- Carries the magnetic flux behind the magnets of a thruster's ring motor, from each pole to the next.
- It lies in a channel round a stainless tube: floor 214.8 mm across, 67 mm long, between fixed lands 234.6 mm across.
- Outside it sit 28 arc magnets, 60 mm long, 21 mm wide and 4 mm thick, evenly spaced, with their outer faces on a 233 mm circle. One is centred at 0°.
- The magnets' field in the gap is about 0.68 T. The flux density in this part should stay below 1.7 T.
- Everything is glued and then sealed in epoxy, but parts may lie in store before that.
- The motor's peak torque of 130 N m passes through the glue.
- Yearly need: enough for 150 rotors.

A closed ring can't pass the lands, so the yoke is two half rings, laid in from the sides.

Flux needs plain iron, and S235 is cheap. A turned ring would have to be cut in two anyway, so each half is laser-cut from 5 mm sheet and rolled. Zinc keeps rust off until the epoxy seals it.

The shell runs from 215 to 225 mm in diameter, which puts the magnets on their circle and leaves 0.1 mm for glue underneath. Half of each magnet's flux goes each way: 0.68 T x 10.5 mm / 5 mm = 1.4 T. With 4 mm it would be 1.8 T, over the limit.

Each shell covers 179.5°, so there is about 1 mm of play at each seam for rolling errors. The seams lie at 0° and 180°, under the middles of two magnets, where the flux parts to either side and none has to cross. The length is the magnets' own 60 mm.

The model, in build123d:

```python
"""Yoke shell, drawn with its middle at 0°. In the rotor the two shells' middles lie at 90° and 270°, which puts the seams at 0° and 180°."""

from math import cos, radians, sin
from build123d import *

MAGNET_LENGTH = 60
YOKE_BORE_R, YOKE_THICK, YOKE_ANGLE = 107.5, 5, 179.5
YOKE_R = YOKE_BORE_R + YOKE_THICK


def polar(r, angle):
    return r * cos(radians(angle)), r * sin(radians(angle))


def sector(inner, outer, start, end):
    with BuildSketch(mode=Mode.PRIVATE) as sketch:
        with BuildLine():
            for r in (inner, outer):
                CenterArc((0, 0), r, start, end - start)
            for angle in (start, end):
                Line(polar(inner, angle), polar(outer, angle))
        make_face()
    return sketch.sketch


with BuildPart() as part:
    extrude(sector(YOKE_BORE_R, YOKE_R, -YOKE_ANGLE / 2, YOKE_ANGLE / 2), MAGNET_LENGTH / 2, both=True)

result = part.part
```
